On the outside of a tracked robot's sprocket, a cover must hold the outer 5 mm steel disc against its hub and keep mud off the shaft's end. The disc has a 50.3 mm centre hole, and four M6 threads wait behind it in the hub, on a 70 mm circle; ten screw heads on a 198 mm circle in the disc must stay reachable, and nothing may stand more than 30 mm out from the disc, or it would catch on kerbs before the belt does. The belt's lugs can push the disc outward with up to 0.7 kN, no torque passes through the cover, and 200 are needed a year.

This cover is exposed, lightly loaded and made in small numbers, so it is turned from 6061-T6 aluminium and powder coated, with the recess and holes milled. The 0.7 kN is little for four M6 screws, even if it comes at one side of the disc.

- It is 140 mm across. That covers the centre hole and backs the disc well outside the screws, yet stays 23 mm clear of the ten screw heads.
- It is 8 mm thick, far inside the 30 mm allowed.
- The edge slopes from a 3 mm rim up to a 124 mm face, so stones and kerbs slide off.
- A 92 mm recess, 4 mm deep, leaves a 4 mm floor. M6 button heads are 3.3 mm high, so they lie 0.7 mm below the face and don't get scraped.
- The recess has a 1.5 mm radius at its foot, which is easier to hose clean.

The model, in FreeCAD:

```python
"""Sprocket cap."""

import math
import FreeCAD as App
import Part
from FreeCAD import Vector


def polar(origin, length, angle):
    """The point of a side view that lies so far from origin, at that angle above +x."""
    return origin[0] + length * math.cos(math.radians(angle)), origin[1] + length * math.sin(math.radians(angle))


CLEAR = {3: 3.2, 4: 4.5, 5: 5.5, 6: 6.6, 8: 9}
DISC_EDGE = 1.5
SPOOL_SCREW_R = 35
SPOOL_SCREWS = [polar((0, 0), SPOOL_SCREW_R, 90 * k) for k in range(4)]
CAP_THREAD = 6
CAP_D, CAP_TOP_D, CAP_T, CAP_RIM, CAP_RECESS, CAP_FLOOR = 140, 124, 8, 3, 92, 4


def make_sprocket_cap():
    rim = Part.makeCylinder(CAP_D / 2, CAP_RIM)
    top = Part.makeCone(CAP_D / 2, CAP_TOP_D / 2, CAP_T - CAP_RIM, Vector(0, 0, CAP_RIM))
    cap = rim.fuse(top).removeSplitter()
    cap = cap.cut(Part.makeCylinder(CAP_RECESS / 2, CAP_T, Vector(0, 0, CAP_FLOOR)))
    floor_edges = [e for e in cap.Edges if abs(e.CenterOfMass.z - CAP_FLOOR) < 0.1]
    cap = cap.makeFillet(DISC_EDGE, floor_edges)
    holes = [Part.makeCylinder(CLEAR[CAP_THREAD] / 2, CAP_T + 2, Vector(x, y, -1)) for x, y in SPOOL_SCREWS]
    return cap.cut(holes)


result = make_sprocket_cap()
Part.show(result)
```
